A small drone carries its heavy fuel in one tank amidships. 60 tanks are needed a year.

Datum: the front bulkhead's rear face, the centre line, and the top of the tray below.
- The rear bulkhead is 586 mm behind the datum. Behind the tank it has two windows, and the bar between them, from 35 to 59 mm up, takes the tank's push at launch.
- From 212 to 217 mm an arch crosses the tank. Its opening is 210 mm wide and 130 high, with 33 mm upper corners.
- From 217 to 309 mm, brackets leave 208 mm of width.
- Foam pads hold the tank on all sides and need 3 mm at ends, top and bottom. It must come out downward once the tray is off.
- Five bought fittings seal with rubber bushings in 14 mm holes, in walls of 2 to 3 mm. Hoses run above the tank. Distance aft and sideways (port is plus): 72/+44, 172/0, 317/0, 432/+22, 472/-22.
- Volume: 11.5 litres or more.
- At a 10 g launch the fuel presses on the rear end with about 1 kN.

The tank has to fill an awkward tunnel, hold heavy fuel and have no seam that can leak. I mould it rotationally in PA6, which gives a closed hollow body in one piece from a simple tool, and suits 60 a year.

It is 580 x 204 x 124 mm, which leaves 3 mm for the pads at each end, above and below, and passes the brackets with 2 mm a side. The wall is 2.5 mm, within the bushings' range. All edges have a 30 mm outside radius, so the powder flows round them and the wall stays even. Inside that makes 13 litres.

All five holes are drilled in the flat of the roof. No bushing then lies under standing fuel in level flight, and the hoses leave straight into the space above. The rear end is plain, and flat from 33 to 97 mm above the tray, so it can lean on the bar through its pads at launch.

CAD program (CadQuery, mm):

```python
"""Fuel tank. X is port, Y aft and Z up; the brief's datum lies at X = 0, Y = 968, Z = -39."""

import cadquery as cq

BAY_FRAME_T = 2
BAY_Y, REAR_FRAME_Y = 966, 1554
PAD_T = 3  # the tank lies in foam pads, and comes out downward
TANK_Y, TANK_W, TANK_Z, TANK_R, TANK_WALL = (BAY_Y + BAY_FRAME_T + PAD_T, REAR_FRAME_Y - PAD_T), 204, (-36, 88), 30, 2.5
OVERFLOW_X = 44
PICKUP_X = 22
TANK_FITTINGS = {"Tank fitting": (-PICKUP_X, 1440), "Standpipe": (PICKUP_X, 1400), "Vent valve": (0, 1285), "Overflow valve": (OVERFLOW_X, 1040), "Level probe": (0, 1140)}


def tank_body(wall=0):
    return (
        cq.Workplane("XY", origin=(0, sum(TANK_Y) / 2, sum(TANK_Z) / 2))
        .box(TANK_W - 2 * wall, TANK_Y[1] - TANK_Y[0] - 2 * wall, TANK_Z[1] - TANK_Z[0] - 2 * wall)
        .edges()
        .fillet(TANK_R - wall)
    )


TANK_HOLE = 14

ports = (
    cq.Workplane("XY", origin=(0, 0, TANK_Z[1] + 1))
    .pushPoints(list(TANK_FITTINGS.values()))
    .circle(TANK_HOLE / 2)
    .extrude(-7)
)

tank = tank_body().cut(tank_body(TANK_WALL)).cut(ports)

result = tank
```
